We need the ring that backs the magnets of an outrunner motor and closes their magnetic circuit. Twenty-eight poles, 75.95 mm across the outside and 20 mm long, are bonded inside it; together they weigh 75 g.

Take the upper end of the magnets as datum. Above it, an aluminium bell has a centring skirt 75.95 mm across and 3.5 mm long, which ends in a shoulder of 80 mm. Below, the motor's fixed base lies 23.5 mm under the datum and must never be touched.

The ring turns at up to 5,200 rpm and passes on up to 3.5 N m. Mass at this radius slows the motor's response, so keep it low. It works in open air with spray and wash water. The run is 800 a year.

Only a magnetic material will do, so this is plain S235 steel, turned from tube. The bore is 76 mm for both magnets and skirt. The outside is 80 mm, flush with the bell.

The 2 mm wall is a compromise. Half a pole is 4.3 mm wide (π × 76 / 28 / 2), and its flux turns round through those 2 mm, so the steel works at about twice the density of the magnet face. One more millimetre would add about 50 g to a 94 g ring. The motor's torque must be measured to confirm the choice. Strength does not matter here: the magnets' pull at full speed is about 3 MPa.

At 24.5 mm long, the ring covers the skirt and the magnets, runs 1 mm past them, and stays 2.5 mm clear of the base. The ends are chamfered by 0.3 mm, and the steel is painted against rust, with the bonding faces masked.

CAD program (FreeCAD, mm):

```python
"""Flux ring. z points up, and the upper end of the magnets, the brief's datum, lies at z = 69.5."""

import FreeCAD as App
import Part
from FreeCAD import Vector

EDGE_BREAK = 0.3
MOTOR_D = 80
STATOR_D = 70
AIR_GAP = 0.5
MAGNET_T = 2.5
YOKE_BORE = STATOR_D + 2 * (AIR_GAP + MAGNET_T)
YOKE_Z = (48.5, 73)


def make_flux_ring():
    height = YOKE_Z[1] - YOKE_Z[0]
    base = Vector(0, 0, YOKE_Z[0])
    yoke = Part.makeCylinder(MOTOR_D / 2, height, base)
    yoke = yoke.cut(Part.makeCylinder(YOKE_BORE / 2, height, base))
    rims = [e for e in yoke.Edges if isinstance(e.Curve, Part.Circle)]
    return yoke.makeChamfer(EDGE_BREAK, rims)


result = make_flux_ring()
Part.show(result)
```
